Shavings and frost must stay out of a microtome's slideway and feed drive at −30 °C, so a removable cover, wiped with 70% ethanol, closes the top, back and left side; a front plate closes the front, and a separate flat sheet joined to the cover closes the right. In mm back from the front plate's face, left from the specimen's axis and up from the base's top, the base is 20 thick, ends at 218 back and spans −112 to 58; the front plate is 15 thick and 200 high, and moving parts inside reach 214 back and 197.5 up. The base's left edge has M4 threads at 50 and 160 back, 10 down, and a foot 28 wide, as thick as the base and with 5 mm radii at its root, sticks out at 190 back; a sensor's M4 stud passes the left side at 45 back, 150 up, and a motor lead in a 10 mm grommet seat passes the top at 195/35, on 400 machines a year.

Three sides come from one piece of 1 mm stainless sheet, laser cut and folded twice, so no seam runs along the back and left top edges, where wet shavings collect. Stainless steel also stands the ethanol without a coating.

The back and left flanges reach 18.5 mm below the base's top. They overlap its edges, and the left one takes the two screws in 4.5 mm holes. The top clears the front plate by 0.5 mm, and the back clears the moving parts by 4 mm. The front edge starts 2 mm behind the plate's face and covers the other 13 mm of its thickness.

A notch 40 mm wide straddles the foot with 6 mm on each side, so that the cover can drop straight down over the base. At the base's edge the root radii widen the foot to 38 mm, and would catch the sides of a 36 mm notch by 0.1 mm. The notch ends 0.2 mm above the base's top, as a slit 1 mm high above the foot would let shavings in. The 4.5 mm holes give the M4 screws 0.25 mm of play, so the cover is pressed down onto the foot before they are tightened. That shuts the last 0.2 mm, and the top still clears the front plate by 0.3 mm. The right sheet straddles a like foot and drops on with this cover, so its designer is asked for the same notch, 40 mm wide and ending 0.2 mm above the base's top.

At the rear left corner each bend stops where the other begins, which lets both fold freely. Flanges that stopped there too would leave a slit 1.4 mm wide down the whole corner and a 2 mm hole at its top, which would let in shavings and frost. Below its bend each flange therefore reaches 1 mm further, so that their edges meet, and after folding the corner is TIG-welded shut from top to bottom, with the hole filled. Holes of 4.3 and 10 mm pass the sensor's stud and the motor lead's grommet.

The part in CadQuery (millimetres):

```python
"""Microtome cover."""

import cadquery as cq

BASE_X, BASE_Y, BASE, PLATE_H = (-124, 218), (-112, 58), 20, 200
EAR_X = 190
EAR_HALF = 14
CASE_SCREWS = [(x, y, -10) for y in BASE_Y for x in (50, 160)]
SENSOR, MOTOR_LEAD = (45, BASE_Y[1], 150), (195, 35, PLATE_H + 0.5)


def pan(plane, origin, start, end, level, t, height, width):
    """Sheet with its outside at level, running from start to a square flange at end."""
    r = t
    return (
        cq.Workplane(plane, origin=origin)
        .moveTo(start, level)
        .lineTo(end - 2 * r, level)
        .tangentArcPoint((end, level - 2 * r), relative=False)
        .lineTo(end, level - height)
        .lineTo(end - t, level - height)
        .lineTo(end - t, level - 2 * r)
        .tangentArcPoint((end - 2 * r, level - t), relative=False)
        .lineTo(start, level - t)
        .close()
        .extrude(width)
    )


def holes(plane, origin, d, places, depth):
    return cq.Workplane(plane, origin=origin).pushPoints(places).circle(d / 2).extrude(depth)


def ear_notch():
    bottom, top = -2 * BASE, 0.2  # the cover settles onto the foot
    return (
        cq.Workplane("XY", origin=(EAR_X, left + 0.5, (bottom + top) / 2))
        .box(2 * (EAR_HALF + 6), 4, top - bottom)  # clears the foot's 5 mm root radii
        .edges("|Y")
        .fillet(0.5)
    )


right, left = BASE_Y
x0, x1, y1 = 2, BASE_X[1] + 1, left + 1
level, height = PLATE_H + 1.5, PLATE_H + 20

# each bend stops where the other begins
end_sheet = pan("XZ", (0, y1 - 2, 0), x0, x1, level, 1, height, y1 - 2 - right)
side_sheet = pan("YZ", (x0, 0, 0), right, y1, level, 1, height, x1 - 2 - x0)

# below the bends each flange reaches 1 mm further, and a weld rounds the corner where their edges meet
corner = (
    cq.Workplane("XY", origin=(x1 - 2, y1 - 2, level - height))
    .moveTo(1, 0)
    .lineTo(2, 0)
    .lineTo(2, 1)
    .tangentArcPoint((1, 2), relative=False)
    .lineTo(0, 2)
    .lineTo(0, 1)
    .lineTo(1, 1)
    .close()
    .extrude(height - 2)
)
# the weld also fills the hole between the bends' ends; drawn square
plug = cq.Workplane("XY", origin=(x1 - 2, y1 - 2, level - 2)).rect(1.4, 1.4, centered=False).extrude(1.4)

result = (
    end_sheet.union(side_sheet)
    .union(corner)
    .union(plug)
    .cut(holes("XZ", (0, y1, 0), 4.5, [(x, z) for x, y, z in CASE_SCREWS[2:]], 1))
    .cut(holes("XZ", (0, y1, 0), 4.3, [(SENSOR[0], SENSOR[2])], 1))
    .cut(holes("XY", (0, 0, MOTOR_LEAD[2]), 10, [MOTOR_LEAD[:2]], 1))
    .cut(ear_notch())
)
```
